Turning this screw by hand rebalances a tool arm. Datum: the centre of the cross-shaft that carries it, z up towards the knob.

The shaft has a 10 mm bore and flats at z = ±7, each with a thrust bearing 10 × 24 × 4 mm. The knob sits on the upper bearing; it has a 10 mm bore and a 3 mm cross pin at z = 18. Below, an M10 nut in a rocker's fork travels from z = −36.3 to −60.4.

At the upper end the rocker's back, which has a 16 mm slot, must land on the screw at z = −18.3 as a stop. At the lower end a keeper goes on with an M5 screw, 8 mm below the nut's last position.

The nut pulls with up to 3 kN and pushes with up to 1.5 kN. 150 a year.

The load changes direction, so the screw has to be held both ways. Pull goes up to the knob, which presses on the upper bearing; push goes to a collar under the lower one.

That collar is 20 mm across and runs from z = −11.1 to −18.3, with 0.1 mm of play at the bearing. It is also the upper stop: being wider than the rocker's 16 mm slot, it lands on both sides of it.

Above it a 9.95 mm journal passes through shaft and knob to z = 27. Below it the M10 thread runs to z = −68.4, behind a 7.8 mm relief. There 3 kN gives 63 MPa. The lower end is tapped M5 for the keeper.

The 3 mm pin carries the pull in double shear: 3,000 / 14.1 = 212 MPa, so it must be hardened. The screw is turned from 42CrMo4.

The part in OpenSCAD (millimetres):

```openscad
// Trim screw.

$fn = 96;

RUN = 0.05;
DOWEL_PRESS = 0.02;  // holes for dowels and wrapped bushes are reamed this much under
LEAD = 0.5;  // lead-in chamfer
PITCH = [[3, 0.5], [4, 0.7], [5, 0.8], [6, 1], [8, 1.25], [10, 1.5], [12, 1.75]];
M10_ROOT = 7.8;
THRUST_BEARING = [10, 24, 4];
LOWER_PIVOT = [86, 49];
ROCKER_PIVOT = [LOWER_PIVOT[0], 87];
TRUNNION = [56, 129];
ROCKER_REAR = 40;
ROCKER_TRAVEL = [-10, 27];
ROCKER_HEEL = 18;
NUT_D = 16;
KEEPER_THREAD = 9;
TRUNNION_FLAT = 7;
TRIM_D = 10;
TRIM_COLLAR_D = 20;
TRIM_TOP = 27;
TRIM_PIN_Z = 18;
TRIM_RELIEF = 3.15;
eps = 0.01;

function polar(radius, angle) = radius * [cos(angle), sin(angle)];
function round1(x) = round(x * 10) / 10;

function nut_place(rocker_angle) = ROCKER_PIVOT - polar(ROCKER_REAR, rocker_angle);

// How far the trim nut stands from the trunnion.
function nut_drop(rocker_angle) = norm(TRUNNION - nut_place(rocker_angle));

TRIM_COLLAR_END = round1(nut_drop(ROCKER_TRAVEL[0]) - ROCKER_HEEL);
TRIM_END = round1(nut_drop(ROCKER_TRAVEL[1]) + NUT_D / 2);

function core_drill(d) = round1(d - lookup(d, PITCH) + 0.01);
function drill_depth(d, thread) = thread + 3 * lookup(d, PITCH);

// A blind tapped hole that goes down from the origin.
module tapped_hole(d, thread) {
    core = core_drill(d) / 2;
    depth = drill_depth(d, thread);
    rotate_extrude()
        polygon([
            [0, eps], [0, -depth - 0.6 * core], [core, -depth],
            [core, -thread], [d / 2, -thread], [d / 2, eps]
        ]);
}

KNOB_Z = TRUNNION_FLAT + THRUST_BEARING[2];

journal = (TRIM_D - RUN) / 2;
thread = TRIM_D / 2;
thread_chamfer = 1;
collar = TRIM_COLLAR_D / 2;
under = -KNOB_Z - 0.1;
relief = -TRIM_COLLAR_END - TRIM_RELIEF;

difference() {
    rotate_extrude()
        polygon([
            [0, -TRIM_END],
            [thread - thread_chamfer, -TRIM_END],
            [thread, -TRIM_END + thread_chamfer],
            [thread, relief],
            [M10_ROOT / 2, relief],
            [M10_ROOT / 2, -TRIM_COLLAR_END],
            [collar, -TRIM_COLLAR_END],
            [collar, under],
            [journal, under],
            [journal, TRIM_TOP - LEAD],
            [journal - LEAD, TRIM_TOP],
            [0, TRIM_TOP]
        ]);

    // keeper screw, from the lower end
    translate([0, 0, -TRIM_END])
        rotate([180, 0, 0])
            tapped_hole(5, KEEPER_THREAD);

    // cross pin
    translate([0, 0, TRIM_PIN_Z])
        rotate([90, 0, 0])
            cylinder(d = 3 - DOWEL_PRESS, h = TRIM_D + 2 * eps, center = true);
}
```
